- A tube through the middle of a hollow robot joint. It brings the output's rotation to an encoder at the far end, and wires pass through it.
- Datum: the shoulder in the output flange on which its foot stands.
- From 0 to 12.5 mm the flange's sleeve holds it, bore 24.76 mm.
- From 135.5 to 146.9 mm it carries the encoder ring's hub, bore 24.82 mm, which runs in a ball bearing. An M3 set screw with a flat point, at 141.7 mm, clamps the hub to the tube. Once it is loose, the hub must slide off for service.
- Between them a motor shaft with a 26.5 mm bore spins round it at up to 2020 rpm and must not touch.
- A finished wire harness goes through, including a plug of 6 x 11 x 8 mm.
- Load: the small bearing's drag, and the push of the hub's set screw.
- Needed: 6,000 a year.

The two bores at its ends are so nearly equal that one plain diameter serves both. At 24.80 mm the tube is 0.04 mm tight in the flange's sleeve and 0.02 mm loose in the hub. It needs no step, so it is sawn from drawn 6063 tube and ground centreless.

The length is 146.9 mm, from the shoulder to the end of the hub. The spinning shaft is (26.5 − 24.8) / 2 = 0.85 mm away all round.

With almost no torque to carry, the wall can be thin. At 1.4 mm it leaves a 22 mm bore. The plug's largest face has a diagonal of √(11² + 8²) = 13.6 mm, so it passes with room for wires beside it.

The hub's set screw could dent so thin a wall if it were tightened hard. It gets only 0.1 N m, and thread locker keeps it there. That pushes with about 0.1 / (0.2 × 0.003) = 170 N, which at a friction of 0.15 holds 170 × 0.15 × 0.0124 = 0.3 N m, many times the bearing's drag.

CAD program (CadQuery, mm):

```python
"""Large wire tube. One end is pressed into the output flange, the other carries the encoder ring's hub"""

import cadquery as cq

SPIGOT = 6  # depth of every port's recess
FLANGE_BOSS = 6
CUP_FLOOR = 4
DECK_BOSS = 8  # bosses on the cup's floor
SEAL_PLATE_T = 3
TUBE_STOP = 1
PLATE_Z = 20
PLATE_T = 4
READER_H = 4
MAGNET_GAP = 0.4
MAGNET_H = 3
RING_SEAT_Z = PLATE_T + READER_H + MAGNET_GAP  # on the ring's hub, whose collar sets the air gap
RING_HUB_H = RING_SEAT_Z + MAGNET_H


class ArmShaft:
    """The motor shaft in base, shoulder and elbow, what sits on it, and the wire tube inside it, which turns with the output; radii"""
    tube, tube_bore = 12.4, 11


class Joint:
    """A joint module. Its origin is where the port's axis meets its own; +z points to the lid and +x to the port."""

    def __init__(j):
        j.gear_face = -j.out + j.lip + j.gear_gap
        j.seat = j.gear_face + j.gear_w
        j.flange_face = -j.out - SPIGOT - FLANGE_BOSS
        j.stack_z = j.seat + SEAL_PLATE_T + 1.5 + j.winding
        j.cup = j.stack_z + j.stack + j.winding + 1.5
        j.deck = j.cup + CUP_FLOOR + DECK_BOSS


class Large(Joint):
    """Base and shoulder."""
    shaft = ArmShaft
    out = 89.3  # origin to the output's lip
    lip, gear_gap = 3, 13.5  # the bright lip, and from there to the gear
    gear_w = 32
    stack, winding = 25, 6.5


LARGE = Large()


def wire_tube_length(j):
    return j.deck + PLATE_Z + RING_HUB_H - j.flange_face - TUBE_STOP


j = LARGE
inner = j.shaft.tube_bore
outer = j.shaft.tube
length = wire_tube_length(j)

result = cq.Workplane("XY").circle(outer).circle(inner).extrude(length)
```
